A servo motor's encoder and its circuit board need a closed cover at the very rear. Datum: shaft axis, rim at z = 0, rearward negative; angles from the connector's side; mm.

1. Base: pilot 61.97 across enters 4.5, with an O-ring. Three M3 screws come from the base at radius 24.7, at 52.5, 180 and 307.5 degrees, and reach z = -11.8.
2. Encoder: 37 across, ends at -18.5.
3. Board: 56 across, 1.6 thick, rear face at -24.2; three M3 × 6 at radius 23.5, at 0, 115 and 245 degrees. Three notches at the angles of the base's screws, 9.2 wide and open outward from radius 20.1, let their bosses pass.
4. Signal connector: flange 31 across the motor by 22, centred at -15.5; two M3 at (11.4, 5) and opposite enter 4.6; wires pass a sleeve of 11.7.
5. Four screw heads, 7 across, reach from the front to z = -0.5 at radius 38.5, at 52.5, 127.5, 232.5 and 307.5 degrees. A key must reach them from behind.
6. IP64, 100 °C inside, 20,000 a year, within 40 of the axis.

The board and the base's screws need bosses at different depths, and the outside must leave room for a key. That is a die casting, in A380, which also spreads the heat. Rim, bore, threads and connector seat are machined.

The cap is 32 mm long with a 2.5 mm end. Its room is 61.5 mm wide at the mouth and tapers by 2.3 degrees a side. The 62 mm bore takes the pilot. The three screw bosses stop at -5 mm, half a millimetre behind the pilot's end, so the rim makes the joint. Their threads are blind and don't pierce the seal. Three posts carry the board at -24.2 mm.

The screw heads reach in to radius 35, but the cap's root has radius 35.8. A flute behind each screw, 33.8 mm from the axis at the rim and 31.7 at the end, clears head and key. Three more flutes lie on the free sides. The connector's pad is milled flat 36.6 mm from the axis, with a 12 mm hole. By its draft alone it would be 33.2 mm wide at the rim, with its edges 40.2 mm from the axis, 0.2 too far. Both edges therefore have a 45 degree chamfer, milled with the seat, which leaves it 32 mm wide and brings them to 39.9 mm.

The part in CadQuery (millimetres):

```python
"""Encoder cap."""

from math import cos, radians, sin, tan
import cadquery as cq

SHIELD_L, RING_L, REAR_L, BASE_L, CAP_L = 19, 22, 40, 9, 32
SHEET = 0.5
END_SHEET = 1
STATOR_SHEETS = 100
STACK_L = SHEET * STATOR_SHEETS + 2 * END_SHEET
Z_RING = -SHIELD_L
Z_STACK = Z_RING - RING_L
Z_REAR = Z_STACK - STACK_L
Z_BASE = Z_REAR - REAR_L
Z_CAP = Z_BASE - BASE_L
STOCK = 0.4  # on the machined faces of the die castings
DRAFT = 1.5
CORE_DRAFT = 3
CAST_R = 1
FLOOR_R = 0.5
MODULE_ANGLES = (52.5, 127.5, 232.5, 307.5)
CAP_SCREW_L = 16
SHORT_SCREW_L = 8
BOARD_SCREW_L = 6
PITCH = {3: 0.5, 4: 0.7, 5: 0.8}
DRILL_POINT = 140
MODULE_PILOT_D = 62
LEAD_IN = 0.5
BASE_WEB_Z = -4.5
CAP_RADII, CAP_EDGE_R = (35.8, 35.2, 33.9), 1  # root, middle, end
FLUTE_FLOOR_W, FLUTE_FLANK, FLUTE_RADII = 6.5, 40, (33.8, 31.7)
FLUTE_ANGLES = (90, 180, 270, *MODULE_ANGLES)  # one on each free side, and one behind each screw
CAP_END_T, CAP_ROOM_DRAFT = 2.5, 2.3
CAP_SCREW_R, CAP_SCREW_ANGLES, BOSS_R, CAP_BOSS_Z = 24.7, (MODULE_ANGLES[0], 180, MODULE_ANGLES[3]), 3.3, -5
CAP_SEAT_Z = BASE_WEB_Z - 0.3
POST_R, POST_ANGLES, POST_Z = 23.5, (0, 115, 245), -24.2
SIGNAL_Z, SIGNAL_SEAT, SIGNAL_FLANGE, SIGNAL_SCREW = -157.5, 36.6, (31, 22, 5), (11.4, 5)
SIGNAL_PAD = (SIGNAL_FLANGE[0] + 1, SIGNAL_FLANGE[1] + 1)
SOCKET_HOLE = 12
SOCKET_FLANGE_T = 3.4
BOARD_T = 1.6


def slope(angle):
    return tan(radians(angle))


def polar(r, angle):
    return r * cos(radians(angle)), r * sin(radians(angle))


def circle_of(r, angles):
    return [polar(r, a) for a in angles]


def tap_depths(d, grip):
    """Thread and drilled depth for a screw that enters by grip."""
    thread = round(grip + 1.5 * PITCH[d] + 0.05, 1)
    return thread, round(thread + 2 * PITCH[d], 1)


SIGNAL_SCREWS = [SIGNAL_SCREW, (-SIGNAL_SCREW[0], -SIGNAL_SCREW[1])]
CAP_GRIP = CAP_SCREW_L - (BASE_L + CAP_SEAT_Z) + CAP_BOSS_Z
SOCKET_GRIP = SHORT_SCREW_L - SOCKET_FLANGE_T
BOARD_GRIP = BOARD_SCREW_L - BOARD_T


def lofted(lower, upper, z_lower, z_upper):
    """A ruled loft between two sketches, each at its height."""
    return (
        cq.Workplane("XY")
        .placeSketch(
            lower.moved(cq.Location((0, 0, z_lower))),
            upper.moved(cq.Location((0, 0, z_upper))),
        )
        .loft(ruled=True)
    )


def rounded(length, width, r):
    return cq.Sketch().rect(length, width).vertices().fillet(r)


def tapered(length, width, r, z_small, z_large, angle):
    """A rounded rectangle at z_small, growing by the draft angle toward z_large."""
    grow = abs(z_large - z_small) * slope(angle)
    return lofted(
        rounded(length, width, r),
        rounded(length + 2 * grow, width + 2 * grow, r + grow),
        z_small,
        z_large,
    )


def spun(points):
    """A solid of revolution through (r, z)."""
    return cq.Workplane("XZ").polyline(points).close().revolve(360, (0, 0, 0), (0, 1, 0))


def tapped(face, d, grip):
    """Tapped holes, to be cut at the points of a workplane; each ends in the drill's point."""
    thread, drilled = tap_depths(d, grip)
    r, drill_r = d / 2, (d - PITCH[d]) / 2
    tool = spun([
        (0, 0), (r, 0), (r, -thread), (drill_r, -thread), (drill_r, -drilled),
        (0, -drilled - drill_r / slope(DRILL_POINT / 2)),
    ]).val()
    return face.eachpoint(lambda loc: tool.moved(loc), True)


def flute_section(r):
    w, flare = FLUTE_FLOOR_W / 2, 4 * slope(FLUTE_FLANK)
    return (
        cq.Sketch()
        .polygon([(r, -w), (r + 4, -w - flare), (r + 4, w + flare), (r, w), (r, -w)])
        .vertices("<X")
        .fillet(2)
    )


def cast_encoder_cap():
    floor, room = -CAP_L + CAP_END_T, MODULE_PILOT_D / 2 - 0.25
    outline = (
        cq.Workplane("XY")
        .moveTo(CAP_RADII[0], STOCK)
        .threePointArc((CAP_RADII[1], -CAP_L / 2), (CAP_RADII[2], -CAP_L))
        .lineTo(0, -CAP_L)
        .lineTo(0, STOCK)
        .close()
    )
    half = cq.Sketch().face(outline.val()).vertices(">(1,-1,0)").fillet(CAP_EDGE_R)
    cap = cq.Workplane("XZ").placeSketch(half).revolve(360, (0, 0, 0), (0, 1, 0))

    flute = lofted(flute_section(FLUTE_RADII[0]), flute_section(FLUTE_RADII[1]), STOCK, -CAP_L)
    for angle in FLUTE_ANGLES:
        cap = cap.cut(flute.rotate((0, 0, 0), (0, 0, 1), angle))

    # The raised seat of the socket
    pad_end = SIGNAL_Z - Z_CAP - SIGNAL_PAD[1] / 2
    pad = tapered(12, SIGNAL_PAD[0], CAST_R, pad_end, STOCK, DRAFT)
    cap = cap.union(pad.translate((SIGNAL_SEAT + STOCK - 6, 0, 0)))

    # The room inside, with bosses for the base's screws and posts for the board
    room_end = room - (STOCK - floor) * slope(CAP_ROOM_DRAFT)
    cap = cap.cut(
        spun([(0, STOCK), (room, STOCK), (room_end, floor), (0, floor)])
        .faces("<Z")
        .edges()
        .fillet(1.5)
    )

    boss = (
        tapered(4.8 + 2 * BOSS_R - 0.6, 2 * BOSS_R - 0.6, BOSS_R - 0.4, CAP_BOSS_Z, floor - 1, DRAFT)
        .faces(">Z")
        .edges()
        .fillet(FLOOR_R)
        .translate((CAP_SCREW_R + 2.4, 0, 0))
    )
    inside = spun([(0, 0), (room + 1, 0), (room, floor - 1), (0, floor - 1)])
    for angle in CAP_SCREW_ANGLES:
        cap = cap.union(boss.rotate((0, 0, 0), (0, 0, 1), angle).intersect(inside))

    post_r = BOSS_R - 0.3
    post_root_r = post_r + (POST_Z - floor + 1) * slope(CORE_DRAFT)
    post = (
        spun([(0, POST_Z), (post_r, POST_Z), (post_root_r, floor - 1), (0, floor - 1)])
        .faces(">Z")
        .edges()
        .fillet(FLOOR_R)
    )
    for x, y in circle_of(POST_R, POST_ANGLES):
        cap = cap.union(post.translate((x, y, 0)))
    return cap


cap = cast_encoder_cap()
cap = cap.cut(cq.Workplane("XY").box(100, 100, 1, centered=(True, True, False)))

# The bore for the pilot
pilot_r, pilot_z = MODULE_PILOT_D / 2, CAP_BOSS_Z + 0.2
cap = cap.cut(spun([(0, 0), (pilot_r + LEAD_IN, 0), (pilot_r, -LEAD_IN), (pilot_r, pilot_z), (0, pilot_z)]))

boss_tops = cq.Workplane("XY", origin=(0, 0, CAP_BOSS_Z)).pushPoints(circle_of(CAP_SCREW_R, CAP_SCREW_ANGLES))
cap = cap.cut(tapped(boss_tops, 3, CAP_GRIP))
post_tops = cq.Workplane("XY", origin=(0, 0, POST_Z)).pushPoints(circle_of(POST_R, POST_ANGLES))
cap = cap.cut(tapped(post_tops, 3, BOARD_GRIP))

# Mills the pad flat, opens the wall and taps for the socket's screws
seat = cq.Workplane("YZ", origin=(SIGNAL_SEAT, 0, SIGNAL_Z - Z_CAP))
cap = cap.cut(seat.box(80, 80, 3, centered=(True, True, False), combine=False))
cap = cap.cut(seat.circle(SOCKET_HOLE / 2).extrude(-11, combine=False))
cap = cap.cut(tapped(seat.pushPoints(SIGNAL_SCREWS), 3, SOCKET_GRIP))

# The draft widens the pad toward the rim; chamfers keep its edges within 40 of the axis
for side in (1, -1):
    cap = cap.cut(
        cq.Workplane("XY")
        .box(4, 4, 2 * CAP_L, centered=(False, True, True))
        .rotate((0, 0, 0), (0, 0, 1), side * 45)
        .translate((SIGNAL_SEAT, side * SIGNAL_PAD[0] / 2, 0))
    )

result = cap
```
